- This piece turns with a small servo and carries the two uprights that hold a robot car's camera.
- Datum: the servo's axis; y runs from upright to upright.
- Servo horn: its arms lie on the top face, its 7 mm hub points down through the piece. Thread-forming 1.7 mm screws can enter the arms at y ±12.
- The servo's fixed boss, 11.6 mm across, ends 3.3 mm below the arms.
- Uprights: 3 mm sheet (±0.15), 22 mm wide, inner faces at y ±28.5. Each has two tabs 4 mm wide at x ±6.5, pointing down, and a trapped M3 nut between them.
- Load: the car may be lifted by one upright, 9 N.
- Travel: 90 degrees each way, indoors.
- 5,000 a year.

The gap between horn and boss settles the thickness: 3 mm sheet leaves 0.3 mm, and still 0.15 at the top of its tolerance. Acrylic, laser-cut, gives the slots without a tool.

The base is 70.5 x 22.5 mm. A 7.4 mm hole clears the hub, and two 2.3 mm holes let the horn's screws in from below.

At each end two slots, 4.2 x 3.4 mm, take the tabs. The 0.4 mm of extra width lets the thickest sheet enter. The tabs locate the upright and stop it twisting; an M3 screw through the 3.3 mm hole between them pulls it down. Beyond the slots 3.5 mm of sheet is left.

The weakest section runs through a pair of slots and the screw hole between them, with 10.8 mm of width; the hub hole leaves 15.1 mm. Lifting by one upright bends the base with 9 N x 30 mm = 270 N mm. At the hub hole that is 12 MPa if the horn gave no help. A hand that grips the upright firmly can put the same moment on the section at the slots, which makes 17 MPa. Acrylic breaks at about 70.

CAD program (FreeCAD, mm):

```python
"""Yoke base."""

import FreeCAD as App
import Part
from FreeCAD import Vector

SHEET, SHEET_PLAY = 3, 0.4  # extruded acrylic, ISO 7823-2, bought to +-0.15
M3_HOLE = 3.3
M2_HOLE = 2.3
HORN_SCREW_R = 12
HORN_HOLE = 7.4
YOKE_BASE = (22.5, 70.5)
CHEEK_IN = 28.5
TAB_W = 4
TAB_X = 6.5
TAB_PLAY = 0.2


def hole(diameter, y):
    return Part.makeCylinder(diameter / 2, SHEET + 2, Vector(0, y, -1))


width, length = YOKE_BASE
base = Part.makeBox(width, length, SHEET, Vector(-width / 2, -length / 2, 0))
corners = [e for e in base.Edges if e.BoundBox.ZLength > SHEET / 2]
base = base.makeFillet(1.5, corners)

cuts = [hole(HORN_HOLE, 0)]
slot_w, slot_l = TAB_W + TAB_PLAY, SHEET + SHEET_PLAY
for side in (-1, 1):
    cuts.append(hole(M2_HOLE, side * HORN_SCREW_R))
    y = side * (CHEEK_IN + SHEET / 2)
    cuts.append(hole(M3_HOLE, y))
    for x in (-TAB_X, TAB_X):
        corner = Vector(x - slot_w / 2, y - slot_l / 2, -1)
        cuts.append(Part.makeBox(slot_w, slot_l, SHEET + 2, corner))

result = base.cut(cuts)
Part.show(result)
```
